A pair of angular-contact bearings fixes the screw of a small positioning stage in its housing. This part holds their outer rings against the housing's shoulder. Heights count from the exposed face of the outer ring; sizes in mm.
- Outer ring: 15 outside, 8.7 inside. The inner ring must turn freely.
- Bearing seat: 15 bore, ending at a flat housing face 1.5 above the ring.
- Housing face: four M3 threads on a 22 circle, inside a 30 bore.
- A rotating spacer, 8.4 across, passes through the middle.
- The pair may be 0.5 under its nominal width and must still be clamped.
- Axial push from the bearings: 124 N in work, 2.8 kN if the motor stalls at the end of travel.
- Dry, indoors; 400 a year.

The clamp force must reach the ring and not the housing. So a spigot 14.9 mm across and 2.5 long enters the seat, and the flange stays 1 mm off the housing face. With a pair 0.5 mm under width, half of that gap is left.

The 10 mm bore clears the spacer by 0.8 mm all round and keeps the spigot on the outer ring only. The flange is 29 mm across, to pass down the 30 mm bore, and 3 mm thick. Four 3.4 mm holes take M3 screws. At 0.5 N m each pulls about 830 N, 3.3 kN together, so the cap stays seated under the 2.8 kN of a stall.

I turn it from C45, with spigot and flange in one chucking so that they run true to each other. The holes are drilled in a jig, and blackening is enough protection indoors.

The model, in FreeCAD:

```python
"""Bearing retainer. Clamps the outer rings of the bearing pair against the shoulder in the mount."""

import math
import FreeCAD as App
import Part
from FreeCAD import Vector

CLEAR = {2: 2.4, 2.5: 3.1, 3: 3.4, 4: 4.5}
RETAINER_D = 29
RETAINER_T = 3
RETAINER_BORE = 10
RETAINER_PCD = 22
RETAINER_NOSE_D, RETAINER_NOSE_L, RETAINER_CHAMFER = 14.9, 2.5, 0.3
RETAINER_POINTS = [(RETAINER_PCD / 2 * math.cos(math.radians(a)), RETAINER_PCD / 2 * math.sin(math.radians(a))) for a in range(45, 360, 90)]

flange = Part.makeCylinder(RETAINER_D / 2, RETAINER_T, Vector(0, 0, RETAINER_NOSE_L))
flange = flange.makeChamfer(RETAINER_CHAMFER, [e for e in flange.Edges if isinstance(e.Curve, Part.Circle)])

nose = Part.makeCylinder(RETAINER_NOSE_D / 2, RETAINER_NOSE_L)
nose = nose.makeChamfer(RETAINER_CHAMFER, [e for e in nose.Edges if e.BoundBox.ZMax < RETAINER_NOSE_L / 2])

retainer = flange.fuse(nose).removeSplitter()

height = RETAINER_NOSE_L + RETAINER_T
holes = [Part.makeCylinder(RETAINER_BORE / 2, height)]
holes += [Part.makeCylinder(CLEAR[3] / 2, height, Vector(x, y, 0)) for x, y in RETAINER_POINTS]
retainer = retainer.cut(holes)

result = retainer
Part.show(result)
```
